Design the housing of a robot's shoulder pitch joint. It holds the drive and carries the upper arm, with 433 N m at peak. Datum: the joint axis and the seam where it turns on the previous link.

- Drive: a gear of Ø142 with twelve M5 threads on Ø132, and a flange behind it that ends 56 from the seam. The motor body goes on at Ø122. The gear's screws are driven from the cap end.
- Previous link: its lip seal runs in the first 3 mm of the Ø142 bore.
- Cap: 175 from the seam, four M3 on Ø140 at 45°.
- Upper arm: its face is 92 from the joint axis, centred 95 from the seam. Register Ø105.88, 3 long; twelve M6 on Ø122 from 15°, leaning 8° outward; a Ø4 dowel on Ø122, on the seam side.

A cable passes from drive to arm. IP54. 1,000 a year.

Two cylinders that cross make a T: a Ø151 barrel for the drive and a Ø140 neck for the arm, blended at 9 mm. Milled from solid it would start as a 12 kg block. The neck's hollow is Ø130 behind a Ø106 opening, so a steel core could not come out. It is therefore cast in A356 on a sand core, and only seats, holes and screw lanes are machined.

The drive slides in from the seam, its flange against a 9 mm shoulder. Its screws come from the cap end, down twelve Ø20 lanes milled into the cast wall, which keeps 4 mm there.

The neck's end wall is 17 mm thick, so the M6 threads, 12 deep, stay blind. An O-ring groove runs inside them. The register is bored 18 deep, 1 mm past the wall, so that the cast fillet leaves no sharp edge beside the cable. In the neck's 5 mm skin the peak moment gives about 6 MPa.

The part in CadQuery (millimetres):

```python
"""J2 housing."""

import math
import cadquery as cq

LEAD = 0.5  # lead-in chamfer
PITCH = {2: 0.4, 2.5: 0.45, 3: 0.5, 4: 0.7, 5: 0.8, 6: 1}
CLEAR = {2: 2.4, 2.5: 2.9, 3: 3.4, 4: 4.5, 5: 5.5, 6: 6.6, 8: 9}


def polar(radius, angle):
    return radius * math.cos(math.radians(angle)), radius * math.sin(math.radians(angle))


def circle_points(count, circle, first=0):
    """The points of a screw circle from its count, diameter and the angle of the first."""
    return [polar(circle / 2, first + 360 * k / count) for k in range(count)]


LANE_DEPTH = 0.5  # a lane is milled down the cast wall to each of the drive's screws
SPOT_FACE = 1
BOSS_D, BOSS_DEPTH = 10, 14  # for the cap screws
MARK_D, NECK_MARK_D, MARK_LENGTH = 2, 2.5, 3  # zero marks at the seams

# z runs from the turning seam to the cap, x along the housing's neck.
BARREL_D, LENGTH, NECK_AT = 151, 175, 95
CAP_SEAT = 2.8
CAP_M, CAP_SCREW = 3, 10
CAP_POINTS = circle_points(4, 140, 45)
LANE_D, ROOM_D = 20, 142
GEAR_D, GEAR_FRONT, GEAR_LENGTH = 142, 6, 42
GEAR_M, GEAR_COUNT, GEAR_CIRCLE = 5, 12, 132
CARRIER_D, CARRIER_FLANGE = 122, 8
SHOULDER_THICK = 9
DOWEL_D, DOWEL_LENGTH = 4, 10

CARRIER_WAY = CARRIER_D + 0.6
GEAR_REAR = GEAR_FRONT + GEAR_LENGTH
SHOULDER = GEAR_REAR + CARRIER_FLANGE
SHOULDER_TOP = SHOULDER + SHOULDER_THICK

NECK_D, NECK_LENGTH, NECK_BLEND = 140, 92, 9
NECK_WALL, NECK_BORED = 17, 18
NECK_THREAD, NECK_O_RING = 12, 110  # blind threads outside the O-ring
CAST_WALL, CAST_FILLET = 5, 2
NECK_CORD, NECK_GROOVE, NECK_GROOVE_DEPTH = 1.5, 2, 1.15
ROOT_REGISTER = 106
ROOT_M, ROOT_COUNT, ROOT_CIRCLE, ROOT_FIRST = 6, 12, 122, 15
ROOT_LEAN = 8  # the root screws lean outward, so that a straight driver clears the tube and the J3 housing


def holes(points, d, z0, z1, on="XY"):
    """Holes along the z axis of a plane, from z0 to z1."""
    return cq.Workplane(on).workplane(offset=z0).pushPoints(points).circle(d / 2).extrude(z1 - z0)


def mark_points(d, angle):
    return [polar(d / 2, angle), polar(d / 2, angle + 180)]


def neck_marks(end):
    """Two marks on the end of a neck that takes a tube, like the zero marks at the seam."""
    return holes(mark_points(NECK_D, 90), NECK_MARK_D, 0, -MARK_LENGTH, end)


def thread_depth(m, length, grip):
    """A blind thread goes two pitches past the screw's tip."""
    return length - grip + 2 * PITCH[m]


def neck_plane(x):
    return cq.Plane(origin=(x, 0, NECK_AT), xDir=(0, 0, 1), normal=(1, 0, 0))


def tee():
    """Barrel and neck with their blend, running on past all three ends."""
    past = 40
    barrel = (
        cq.Workplane(cq.Plane(origin=(0, 0, -past), xDir=(-1, 0, 0), normal=(0, 0, 1)))
        .circle(BARREL_D / 2)
        .extrude(LENGTH + 2 * past)
    )
    branch = cq.Workplane(neck_plane(0)).circle(NECK_D / 2).extrude(NECK_LENGTH + past)
    return (
        barrel.union(branch)
        .edges()
        .filter(lambda e: e.geomType() not in ("LINE", "CIRCLE"))
        .fillet(NECK_BLEND)
    )


def housing_room():
    """The cored room behind the gear's shoulder and in the neck"""
    barrel = (
        cq.Workplane(cq.Plane(origin=(0, 0, SHOULDER_TOP), xDir=(-1, 0, 0), normal=(0, 0, 1)))
        .circle(ROOM_D / 2)
        .extrude(LENGTH + 10 - SHOULDER_TOP)
        .faces("<Z")
        .edges()
        .fillet(CAST_FILLET)
    )
    above = cq.Workplane("XY", origin=(0, 0, SHOULDER_TOP)).box(
        2 * BARREL_D, 2 * BARREL_D, LENGTH, centered=(True, True, False)
    )
    room = (
        cq.Workplane(neck_plane(0))
        .circle(NECK_D / 2 - CAST_WALL)
        .extrude(NECK_LENGTH - NECK_WALL)
        .intersect(above)
    )
    room = room.edges("|X").edges("<Z").fillet(2 * CAST_FILLET)
    room = room.faces(">X").edges().fillet(CAST_FILLET)
    return room.union(barrel).cut(holes(CAP_POINTS, BOSS_D, LENGTH - BOSS_DEPTH, LENGTH + 10))


def housing():
    """What all T housings share: skin, room, gear seat, screw circles and zero marks."""
    ends = (
        cq.Workplane("XY")
        .box(2 * BARREL_D, 2 * BARREL_D, LENGTH, centered=(False, True, False))
        .translate((NECK_LENGTH - 2 * BARREL_D, 0, 0))
    )
    gear_seat = (
        cq.Workplane("XZ")
        .polyline([
            (0, 0),
            (GEAR_D / 2 + LEAD, 0),
            (GEAR_D / 2, LEAD),
            (GEAR_D / 2, SHOULDER),
            (CARRIER_WAY / 2, SHOULDER),
            (CARRIER_WAY / 2, SHOULDER_TOP),
            (0, SHOULDER_TOP),
        ])
        .close()
        .revolve(360, (0, 0), (0, 1))
    )
    gear_points = circle_points(GEAR_COUNT, GEAR_CIRCLE)
    lane_points = circle_points(GEAR_COUNT, ROOM_D - LANE_D + 2 * LANE_DEPTH)
    return (
        tee()
        .intersect(ends)
        .cut(housing_room())
        .cut(gear_seat)
        .cut(holes(gear_points, CLEAR[GEAR_M], SHOULDER, SHOULDER_TOP))
        .cut(holes(lane_points, LANE_D, SHOULDER_TOP - SPOT_FACE, LENGTH))
        .cut(holes(CAP_POINTS, CAP_M, LENGTH, LENGTH - thread_depth(CAP_M, CAP_SCREW, CAP_SEAT)))
        .cut(holes(mark_points(BARREL_D, 0), MARK_D, 0, MARK_LENGTH))
    )


piece = housing()
end = neck_plane(NECK_LENGTH)

register_bore = (
    cq.Workplane("XZ", origin=(NECK_LENGTH, 0, NECK_AT))
    .polyline([
        (0, 0),
        (0, ROOT_REGISTER / 2 + LEAD),
        (-LEAD, ROOT_REGISTER / 2),
        (-NECK_BORED, ROOT_REGISTER / 2),
        (-NECK_BORED, 0),
    ])
    .close()
    .revolve(360, (0, 0), (1, 0))
)
piece = piece.cut(register_bore)

thread = holes([(0, 0)], ROOT_M, -NECK_THREAD, 1).rotate((0, 0, 0), (0, 1, 0), ROOT_LEAN).val()
threads = (
    cq.Workplane(end)
    .polarArray(ROOT_CIRCLE / 2, ROOT_FIRST, 360, ROOT_COUNT)
    .eachpoint(lambda place: thread.moved(place), True)
)
piece = piece.cut(threads)

inner, outer = NECK_O_RING + NECK_CORD - NECK_GROOVE, NECK_O_RING + NECK_CORD + NECK_GROOVE
groove = cq.Workplane(end).circle(outer / 2).circle(inner / 2).extrude(-NECK_GROOVE_DEPTH)
piece = piece.cut(groove)

piece = piece.cut(holes([(-ROOT_CIRCLE / 2, 0)], DOWEL_D, 0, -DOWEL_LENGTH / 2, end))
piece = piece.cut(neck_marks(end))

result = piece
```
